A toy dinosaur has four of these claws at the ends of its side toes, so we need 240,000 a year, in a colour of their own. Heights are from the foot's seam, 6 mm above the floor, and lengths from the toe's upright end face, which is about 16 mm wide and 11 high above the seam.

Behind that face the sole has a pocket, 9.4 mm wide, 10.2 long and open at the front, with its floor 2.7 mm below the seam. A peg 4 mm thick rises through it, 5.2 mm back. The foot's upper part closes the pocket 1.35 mm above the seam. Children will pull at the claws with up to 90 N and drop the toy on them, and the claws mustn't touch the floor.

Cement alone shouldn't have to hold 90 N on something this small, so the claw locks on the peg. It is a white ABS moulding, and the colour needs no paint.

A solid tab, 9 mm wide, 10 long and 4 thick, lies in the pocket with the peg through its 4.25 mm hole. The foot's upper part then shuts it in. Pulled, the tab would have to shear out behind the hole: 90 / (2 x 2.7 x 4) = 4.2 MPa, far below what ABS takes. Cement only stops it rattling.

The nail sticks out about 11 mm, is just under 15 wide and rises about 11 above the seam, and so carries on the toe's outline. Its tip is blunt and rounded. It is hollow from below, to avoid a thick lump that would sink in the mould. The wall is 2.7 mm above the seam, but 1.35 at the back, where the tab joins it. If the tab's two sides alone held there, the pull would shear them with 90 / (2 x 4 x 1.35) = 8.3 MPa, still low for ABS. The underside ends level with the tab, 3.3 mm above the floor. Below the seam the outside rounds in while the hollow goes straight down, so the wall thins toward this edge. With a round of 4.6 mm it would come down to 0.8 mm at the sides and to nothing at the tip, a sharp edge that can chip in a drop. The underside's round (CLAW_ROUND) is therefore 8 mm, which leaves about 1.7 mm of wall at the tip and 2 at the sides.

CAD program (FreeCAD, mm):

```python
"""Side claw."""

import math
import FreeCAD as App
import Part
from FreeCAD import Vector

DRAFT = 0.7  # degrees, on posts and ribs
LEAN = 0.03  # draft of the sculpted skins, as a slope
SKIRT = 3  # a skin runs this far past its parting
LEAD = 0.3
CLAW_SIDE = ((-0.5, 11.8, 11.6, 7.4, 1.95), (-2, 0), (10, 13, 7), (20, 18))
SEAM = 6
CLAW_ROUND, CLAW_WALL = 8, 2.7  # the round of its underside, which leaves 1.7 of wall at the tip's lower edge; its wall
TAB_Z = 3.3
TAB_TOP = 1.3
TAB_W = 9
TAB_L = 10
TAB_PEG = 5.2
TAB_PEG_D = 4


def sin(a):
    return math.sin(math.radians(a))


def cos(a):
    return math.cos(math.radians(a))


def tan(a):
    return math.tan(math.radians(a))


def depth_in(lump, x, h, z):
    """How far a point lies outside the lump; it leans in from the parting by LEAN, the draft."""
    cx, rx, rh, rz, n = lump
    u, v, w = abs(x - cx) / rx, max(h, 0) / rh, abs(z) / rz
    m = (u ** n + v ** n + w ** n) ** (1 / n)
    if m > 1e-6:
        slope = math.sqrt(((u / m) ** (n - 1) / rx) ** 2 + ((v / m) ** (n - 1) / rh) ** 2 + ((w / m) ** (n - 1) / rz) ** 2)
        d = (m - 1) / slope
    else:
        d = -min(rx, rh, rz)
    return d + LEAN * h


def skin_point(lump, start, way, inset):
    """Where a line from start leaves the lump, inset under its skin."""
    def out(t):
        return depth_in(lump, *(p + t * q for p, q in zip(start, way))) + inset

    a, b = 0, 0.5
    fa, fb = out(a), out(b)
    while fb < 0:
        a, fa, b = b, fb, b + min(max(-fb, 0.5), 6)
        fb = out(b)
    for _ in range(5):
        t = a - fa * (b - a) / (fb - fa)
        f = out(t)
        a, fa, b, fb = (t, f, b, fb) if f < 0 else (a, fa, t, f)
    return [p + t * q for p, q in zip(start, way)]


def under_skin(skin, past):
    """The solid between a skin and the plane z = -past."""
    stock = Part.makeBox(60, 60, 30, Vector(-30, -30, -past))
    pieces = stock.generalFuse([skin])[0].Solids
    return min(pieces, key=lambda part: part.Volume)


def sculpt(form, inset=0.0, past=0.0):
    """One smooth solid that stands on the plane XY (or reaches past it): the form's skin, or the room inset under it."""
    lump, spine, (rx, rh, rz), (nu, nv) = form
    if inset > 0:
        nu, nv = max(nu * 2 // 3, 18), max(nv * 2 // 3, 14)
    parameters = [float(j) for j in range(nv + 1)]
    wires = []
    for i in range(nu + 1):
        row = []
        for j in range(nv + 1):
            p, q = 2 * i / nu - 1, 2 * j / nv - 1
            u, v = p * math.sqrt(1 - q * q / 2), q * math.sqrt(1 - p * p / 2)
            r = max(math.hypot(u, v), 1e-9)
            du, dv, dh = rx * u / r * sin(90 * r), rz * v / r * sin(90 * r), rh * cos(90 * r)
            size = math.sqrt(du * du + dv * dv + dh * dh)
            start = (spine[0] + (spine[1] - spine[0]) * (1 + u) / 2, -SKIRT, 0)
            x, h, z = skin_point(lump, start, (du / size, dh / size, dv / size), inset)
            row.append(Vector(x, z, h))
        curve = Part.BSplineCurve()
        curve.interpolate(Points=row, Parameters=parameters)
        wires.append(Part.Wire([curve.toShape()]))
    skin = Part.makeLoft(wires, False, False, False, 8)
    return under_skin(skin.Faces[0], past)


def bore(at, mouth, floor, d):
    """A hole with a lead-in at its mouth."""
    x, y = at
    lead_in = Part.makeCone(d / 2 + LEAD + 0.1, d / 2, LEAD + 0.1, Vector(x, y, mouth - 0.1))
    hole = Part.makeCylinder(d / 2, floor - mouth - LEAD, Vector(x, y, mouth + LEAD))
    return lead_in.fuse(hole)


def outline(x0, x1, y0, y1, z, grow=0.0):
    """A rectangle, grown on all sides."""
    x0, x1, y0, y1 = x0 - grow, x1 + grow, y0 - grow, y1 + grow
    return Part.makePolygon([Vector(x0, y0, z), Vector(x1, y0, z), Vector(x1, y1, z), Vector(x0, y1, z), Vector(x0, y0, z)])


def block(x0, x1, y0, y1, tip, root, draft=DRAFT):
    """A prism that has this outline at z = tip and is wider by its draft at z = root."""
    grow = abs(root - tip) * tan(draft)
    return Part.makeLoft([outline(x0, x1, y0, y1, tip), outline(x0, x1, y0, y1, root, grow)], True, True)


def upper(solid, z=0.0):
    return solid.common(Part.makeBox(60, 60, 30, Vector(-30, -30, z)))


def flip(shape):
    """The same half on the other side of its parting."""
    return shape.mirror(Vector(0, 0, 0), Vector(0, 0, 1))


def flattened(form, height):
    """The same outline with a shallower skin."""
    (x, rx, _, rz, n), spine, reach, grid = form
    return (x, rx, height, rz, n), spine, (reach[0], height, reach[2]), grid


def claw_tab(top):
    return block(-TAB_L, 1, -TAB_W / 2, TAB_W / 2, top, TAB_Z - SEAM)


def claw_body(form, inset=0.0, past=0.0):
    return sculpt(form, inset, past).cut(block(-30, 0.1 + inset / 2, -20, 20, -4, 30, draft=0.6))


form = CLAW_SIDE

underside = upper(flip(claw_body(flattened(form, CLAW_ROUND), 0.1)), TAB_Z - SEAM)
nail = claw_body(form).fuse([underside, claw_tab(TAB_TOP)]).removeSplitter()
nail = nail.cut(claw_body(form, CLAW_WALL, SEAM - TAB_Z + 0.1))
nail = nail.cut(bore((-TAB_PEG, 0), TAB_Z - SEAM, TAB_TOP + 1, TAB_PEG_D + 0.25))

result = nail.removeSplitter()
Part.show(result)
```
